Closes the back of a servo motor over its encoder, to IP54. Lengths run rearward from the joint with the housing.

- Housing: bore 54.2 mm, at least 5 mm deep; outside about 58 mm
- Encoder 36 mm across, 47 mm over its sockets, ending at 30.2 mm
- Brake plate with ears 50 mm across, ending at 5.2 mm, with 6.5 mm notches on the horizontal that can clock the cover
- Brake armature 49 mm across, its rear face 1.8 mm in front of the joint; it must stay free to move
- Fastening points: two M3 threads on a 45 mm circle, on the horizontal, starting 5 mm in front of the joint. The M3 x 45 screws must find them blind
- Screw heads 5.5 x 3 mm on sealing washers 6.35 x 1.2 mm, not standing proud; 700 N each, rising to 1,350 N at 100 °C
- Outside within 58 mm square and 45 mm long
- Up to 100 °C; 8,000 a year

Finding a thread more than 30 mm down, unseen, shapes the inside. Beside each screw run two tapered ribs, 1.7 mm thick at the root with 3.3 mm between them there, which lead its tip to within 4 mm of the thread. The same ribs enter the brake plate's notches and clock the cover. They stop 0.8 mm behind the armature. Such ribs cost little extra in a casting, so I die cast the cover in A380 and paint it.

It is 34.5 mm long with a 2 mm floor, which leaves 2.3 mm behind the encoder. The outside tapers by 3 degrees for release, with four flat ribs.

A turned spigot, 4.5 mm long, centres it with 0.05 mm of play. Its groove, 52.6 mm at the floor, squeezes a 1 mm O-ring to 0.8 mm. The mouth inside is 51 mm, to pass the plate's ears, so only about 0.8 mm of wall remains under the groove. Counterbores 4.4 mm deep sink washer and head, 4.2 mm together, into solid bosses.

The part in build123d (millimetres):

```python
"""Rear cover."""

import math
from build123d import *

FRAME = 58
AXIS_Z = FRAME / 2
DRAFT = 2
EDGE_R = 0.6
CHAMFER = 0.5
POCKET_DRAFT = 3
REAR_BORE = 54.2
M3_CLOSE = 3.2
COVER_D, COVER_L, COVER_DRAFT, COVER_RIB_W = 57.6, 34.5, 3, 19.5
COVER_FLOOR, COVER_MOUTH, COVER_CORE_DRAFT, SPIGOT_L, SPIGOT_PLAY = 2, 51, 1, 4.5, 0.05
SEAL_GROOVE_D, SEAL_GROOVE_W, SEAL_GROOVE_Z = 52.6, 1.4, -2.2
COVER_CIRCLE = 45
COVER_BOSS_W, COVER_BOSS_L, COUNTERBORE_D, COUNTERBORE_DEPTH = 8.2, 12, 6.6, 4.4  # the screws' heads lie sunk
GUIDE_RIB_T, GUIDE_GAP, GUIDE_RIB_FROM, GUIDE_RIB_END = 1.7, 3.3, 21, -1  # two ribs lead each screw, and clock the cover in the brake's plate


def tan(angle):
    return math.tan(math.radians(angle))


def polar(radius, angle):
    return radius * math.cos(math.radians(angle)), radius * math.sin(math.radians(angle))


def circle_of(diameter, count, start):
    return [polar(diameter / 2, start + k * 360 / count) for k in range(count)]


COVER_SCREWS = circle_of(COVER_CIRCLE, 2, 0)


def half_section(points, rounded=(), radius=0):
    """A sketch to revolve about z, from (radius, z) corners."""
    with BuildSketch(Plane.XZ) as section:
        with BuildLine():
            Polyline(*points, close=True)
        make_face()
        if rounded:
            fillet([section.vertices().sort_by_distance(corner)[0] for corner in rounded], radius)
    return section.sketch


def ring(outside, inside, z=0):
    with BuildSketch(Plane.XY.offset(z)) as sketch:
        Circle(outside / 2)
        Circle(inside / 2, mode=Mode.SUBTRACT)
    return sketch.sketch


def cover_casting(stock=0):
    """The cover before it is turned; stock stands on the spigot and on the joint face."""
    spigot, depth, floor = (REAR_BORE - SPIGOT_PLAY) / 2 + stock, SPIGOT_L + stock, COVER_L - COVER_FLOOR
    root = floor - COVER_BOSS_L + 1
    with BuildPart() as room:
        revolve(half_section([(0, -depth), (COVER_MOUTH / 2 + stock * tan(COVER_CORE_DRAFT), -depth),
                              (COVER_MOUTH / 2 - (SPIGOT_L + floor) * tan(COVER_CORE_DRAFT), floor), (0, floor)]))
        with BuildSketch(Plane.XY.offset(floor)), PolarLocations((COVER_CIRCLE + COVER_BOSS_W) / 2, 2):
            RectangleRounded(2 * COVER_BOSS_W, COVER_BOSS_W, 2)
        extrude(amount=-COVER_BOSS_L, taper=POCKET_DRAFT, mode=Mode.SUBTRACT)
        fillet([e for e in room.edges() if e.center().Z > floor - COVER_BOSS_L - 1 and not e.is_interior], 0.8)
    with BuildPart() as ribs:
        with BuildSketch(Plane.XY.offset(root)), PolarLocations(GUIDE_RIB_FROM, 2), GridLocations(0, GUIDE_GAP + GUIDE_RIB_T, 1, 2):
            Rectangle(COVER_BOSS_W, GUIDE_RIB_T, align=(Align.MIN, Align.CENTER))
        extrude(amount=GUIDE_RIB_END - root, taper=COVER_CORE_DRAFT)
        chamfer(ribs.edges().filter_by(Axis.X).group_by(Axis.Z)[0].sort_by(lambda e: abs(e.center().Y))[-4:], CHAMFER)
    with BuildPart() as casting:
        with BuildSketch(Plane.XY.offset(-stock)) as outline:
            Circle(COVER_D / 2)
            with PolarLocations(0, 2, 0, 180):
                Rectangle(COVER_RIB_W, COVER_D + 0.2)
        extrude(amount=COVER_L + stock)
        draft(casting.faces().sort_by(Axis.Z)[1:-1], Plane.XY, COVER_DRAFT)
        fillet([e for e in casting.edges() if abs((e @ 0 - e @ 1).Z) > 1], EDGE_R)
        fillet(casting.faces().sort_by(Axis.Z)[-1].edges(), CHAMFER)
        revolve(half_section([(0, 0), (spigot + depth * tan(DRAFT), 0), (spigot, -depth), (0, -depth)]))
        add(room.part - ribs.part, mode=Mode.SUBTRACT)
    return casting.part


spigot = (REAR_BORE - SPIGOT_PLAY) / 2
with BuildPart() as cover:
    add(cover_casting())
    revolve(half_section([(spigot, 0), (spigot, CHAMFER - SPIGOT_L), (spigot - CHAMFER, -SPIGOT_L), (AXIS_Z, -SPIGOT_L), (AXIS_Z, 0)]), mode=Mode.SUBTRACT)
    extrude(ring(FRAME, SEAL_GROOVE_D, SEAL_GROOVE_Z), SEAL_GROOVE_W / 2, both=True, mode=Mode.SUBTRACT)
    with Locations((0, 0, COVER_L)), Locations(*COVER_SCREWS):
        CounterBoreHole(M3_CLOSE / 2, COUNTERBORE_D / 2, COUNTERBORE_DEPTH)

result = cover.part
```
